The vertical lead screw of a sampler's lift turns in two ball bearings. This piece carries the lower one and takes the screw's thrust: up to 110 N downward when the lift pushes upward.

From the screw's axis, the floor of a groove in the column is 25 mm away; the groove is 12.05 mm high. M4 screws come through it at half its height, 13 mm to the left and 38 mm to the right, reaching 9.2 mm past the floor. A dowel's flank, 22 mm to the left, is the sideways datum. The column's right edge is at 48 mm.

The bearing is a 626: 6 x 19 x 6 mm, bonded, put in from above. A coupling ends 4 mm below the groove. A rubber buffer, 10 mm across, must stand on top, 24 mm to the right and 2 mm toward the column, to stop the carriage. The piece shows through a slot in the cover. We build 400 a year.

Thrust goes down, so the bearing drops into a pocket from above and rests on a shoulder. The pocket is 19.02 mm in diameter and 6 mm deep, a slip fit for bonding. Below it a 14 mm hole leaves a shoulder 2.5 mm wide. At 110 N it sees under 1 MPa, and the inner ring turns clear of it.

The block is milled from 6061 plate in three set-ups and anodised black, since it can be seen. It is 12 mm thick, to fit the groove. That leaves 6 mm of metal under the bearing.

Sideways it runs from the dowel at 22 mm to the column's edge at 48 mm, which gives the buffer a solid seat and spreads the two M4 threads 51 mm apart. Toward the free end it stops 15 mm from the axis, 5.5 mm outside the bearing, with corners rounded to 3 mm.

The part in CadQuery (millimetres):

```python
"""Lift foot."""

from math import radians, tan
import cadquery as cq

PITCH = {2.5: 0.45, 3: 0.5, 4: 0.7, 6: 1}
LEAD_IN = 0.5
FRAME_T = 3
FRAME_REAR = 288
BEARING_D = 19
BEARING_W = 6
BEARING_RELIEF = 14
BEARING_SEAT = BEARING_D + 0.02  # a slip fit, bonded with retaining compound: the outer rings stand still, and only the inner ones are pressed
PLATE_T = 8
SEAT_DEPTH = 1
LIFT_X = 253
COLUMN_X = FRAME_REAR - FRAME_T - PLATE_T - LIFT_X
COLUMN_Y = (-48, 30)
LIFT_BLOCK_T = 12
LIFT_BLOCK_SCREWS = (-38, 13)
LIFT_DATUM = 22


def slope(angle):
    return tan(radians(angle))


def tapped(spot, d, depth):
    """Cutter for a blind thread in the rear face, drilled four pitches deeper."""
    drill = d - PITCH[d]
    bottom = depth + 4 * PITCH[d]
    return (
        cq.Workplane("XY", origin=spot)
        .polyline([
            (0, 0),
            (0, d / 2),
            (-depth, d / 2),
            (-depth, drill / 2),
            (-bottom, drill / 2),
            (-bottom - drill / 2 / slope(59), 0),
        ])
        .close()
        .revolve(360, (0, 0, 0), (1, 0, 0))
    )


BLOCK_BACK = COLUMN_X + SEAT_DEPTH


def slab(xs, ys, t):
    """A block on z = 0 whose corners at the free end are rounded."""
    return (
        cq.Workplane("XY", origin=(xs[0], ys[0], 0))
        .box(xs[1] - xs[0], ys[1] - ys[0], t, centered=False)
        .edges("|Z and <X")
        .fillet(3)
    )


foot = (
    slab((-15, BLOCK_BACK), (COLUMN_Y[0], LIFT_DATUM), LIFT_BLOCK_T)
    .faces(">Z")
    .workplane(origin=(0, 0, 0))
    .cboreHole(BEARING_RELIEF, BEARING_SEAT, BEARING_W)
    .faces(">Z")
    .edges(cq.selectors.RadiusNthSelector(-1))
    .chamfer(LEAD_IN)
)
for y in LIFT_BLOCK_SCREWS:
    foot = foot.cut(tapped((BLOCK_BACK, y, LIFT_BLOCK_T / 2), 4, 10.5))

result = foot
```
